An upright rodless cylinder moves a measuring lance by way of a flat arm. This block joins the cylinder's slider to the arm. Datum: the middle of the four M6 threads, in the slider's front face.

- Slider: four M6 threads, 30 mm apart across and 70 mm in height. Its body reaches 26 mm to the arm's side and 46 mm to the other.
- Arm: an upright plate at right angles to the slider's face, its near side 35 mm from the datum. It takes M8 screws from its outer side.
- Lance: 268 mm in front of the slider, moving up and down.
- Force at the lance: 160 N either way.
- 20 pieces a year, indoors.

The block turns a joint on a front face into one on a side face, and both must be square or the lance hangs askew. So it is milled from solid 6061-T6 and anodised.

It is 61 mm wide, from 26 mm on the far side to the arm's plane at 35 mm, which keeps the arm 9 mm clear of the slider's body. Its height of 90 mm leaves 6.7 mm of metal beyond the holes for the M6 screws.

Two M8 threads enter the side, 36 mm apart, at half the thickness. The lance pulls about 255 mm in front of them: 160 x 0.255 = 41 N m, or 1.1 kN per screw, which the clamped joint holds by friction. A thickness of 25 mm leaves 8.5 mm of metal beside these threads. They run in between the two rows of M6 holes, so they can be 18 mm deep.

CAD program (CadQuery, mm):

```python
"""Slider block.

The origin lies on the block's front face, 25 in front of the datum. X points to the arm, Y up and Z to the front.
"""

import math
import cadquery as cq

PITCH = {3: 0.5, 4: 0.7, 5: 0.8, 6: 1, 8: 1.25, 10: 1.5, 12: 1.75}
CORE = {3: 2.5, 4: 3.3, 5: 4.2, 6: 5, 8: 6.8, 12: 10.2}
CLEAR = {3: 3.4, 4: 4.5, 5: 5.5, 6: 6.6, 8: 9, 10: 11, 12: 13.5}
LANCE_X = 65
HOLDER_W = 40
ARM_X = LANCE_X + HOLDER_W / 2
UPRIGHT_X = 50
RODLESS_W = 52
SLIDER_GRID = (30, 70)
SLIDER_BLOCK_T, SLIDER_BLOCK_H, SLIDER_BLOCK_ARM = 25, 90, 18

slider = (
    cq.Workplane("XY", origin=(-RODLESS_W / 2, 0, -SLIDER_BLOCK_T))
    .box(
        ARM_X - UPRIGHT_X + RODLESS_W / 2,
        SLIDER_BLOCK_H,
        SLIDER_BLOCK_T,
        centered=(False, True, False),
    )
    .edges("|Z")
    .fillet(3)
    .faces(">Z")
    .workplane(origin=(0, 0, 0))
    .rarray(*SLIDER_GRID, 2, 2)
    .hole(CLEAR[6])
    .faces(">X")
    .workplane(origin=(ARM_X - UPRIGHT_X, 0, -SLIDER_BLOCK_T / 2))
    .pushPoints([(-SLIDER_BLOCK_ARM, 0), (SLIDER_BLOCK_ARM, 0)])
    .cboreHole(CORE[8], 8, 18, depth=18 + math.ceil(3 * PITCH[8]))
)

result = slider
```
